A 3 m robot beam is carried near one end only, and this part joins it to the riser on the press. Above lies the flat underside of a steel tube, 340 mm wide with 5 mm walls and 8 mm corner radii. Below, taking the middle of the joint as datum, six M12 screws come up at 0 and ±160 mm along the beam and ±140 mm across, and two 10 mm dowels at ±160 mm on the centre line. The tube ends 237 mm from the datum. The joint carries up to 9 kN m of bending along the beam and up to 2 kN m of twist, and it sets how level the beam stands. 200 are needed a year.

Bending decides this joint. If the pad tips about its end edge, each of the two farthest screws pulls 9000 x 0.36/(2 x (0.36² + 0.2² + 0.04²)) = 9.5 kN. The tube's 5 mm wall would give an M12 thread under three turns, so I add a plate 15 mm thick, or 1.25 diameters of thread.

It is S235, laser-cut from thicker plate and welded to the tube all round. Welding warps it, so the face is milled, and the holes reamed and tapped, afterwards.

The pad is 400 x 332 mm. At 332 mm its long seams lie under the tube's side walls and load them directly; further in, they would bend the thin floor. The length leaves 40 mm beyond the outer screws. A 220 mm window removes 4.5 kg and leaves less face to mill, while 24 mm of plate remains between it and the nearest screw.

CAD program (FreeCAD, mm):

```python
"""Mounting pad."""

import FreeCAD as App
import Part
from FreeCAD import Vector

PAD_L = 400
PAD_W = 332
PAD_T = 15
PAD_BOLTS, PAD_WINDOW = (160, 140), 220  # takes the riser: six M12, two 10 mm dowels
LEAD_IN = 0.5
SIDES = (-1, 1)


def row(count, pitch):
    return [(i - (count - 1) / 2) * pitch for i in range(count)]


def threaded(spots, d, depth):
    return [Part.makeCylinder(d / 2, depth, point) for point in spots]


def fitted(spots, d, depth):
    bores = []
    for point in spots:
        lead_in = Part.makeCone(d / 2 + LEAD_IN, d / 2, LEAD_IN, point)
        bore = Part.makeCylinder(d / 2, depth - LEAD_IN, point + Vector(0, 0, LEAD_IN))
        bores.append(lead_in.fuse(bore))
    return bores


def grid(xs, ys, z):
    return [Vector(x, y, z) for x in xs for y in ys]


def pad_holes(z, t):
    """The riser's threads and dowel holes, through a wall whose underside lies at z."""
    return (threaded(grid(row(3, PAD_BOLTS[0]), row(2, 2 * PAD_BOLTS[1]), z), 12, t + 1)
            + fitted([Vector(s * PAD_BOLTS[0], 0, z) for s in SIDES], 10, t + 2))


PAD_HOLES = pad_holes(0, PAD_T)
PAD_OPENING = [Part.makeCylinder(PAD_WINDOW / 2, 2 * PAD_T, Vector(0, 0, -PAD_T / 2))]

pad = Part.makeBox(PAD_L, PAD_W, PAD_T, Vector(-PAD_L / 2, -PAD_W / 2, 0))
corners = [e for e in pad.Edges if abs(e.CenterOfMass.z - PAD_T / 2) < 0.01]
pad = pad.makeFillet(PAD_T, corners)
for hole in PAD_HOLES + PAD_OPENING:
    pad = pad.cut(hole)

result = pad.removeSplitter()
Part.show(result)
```
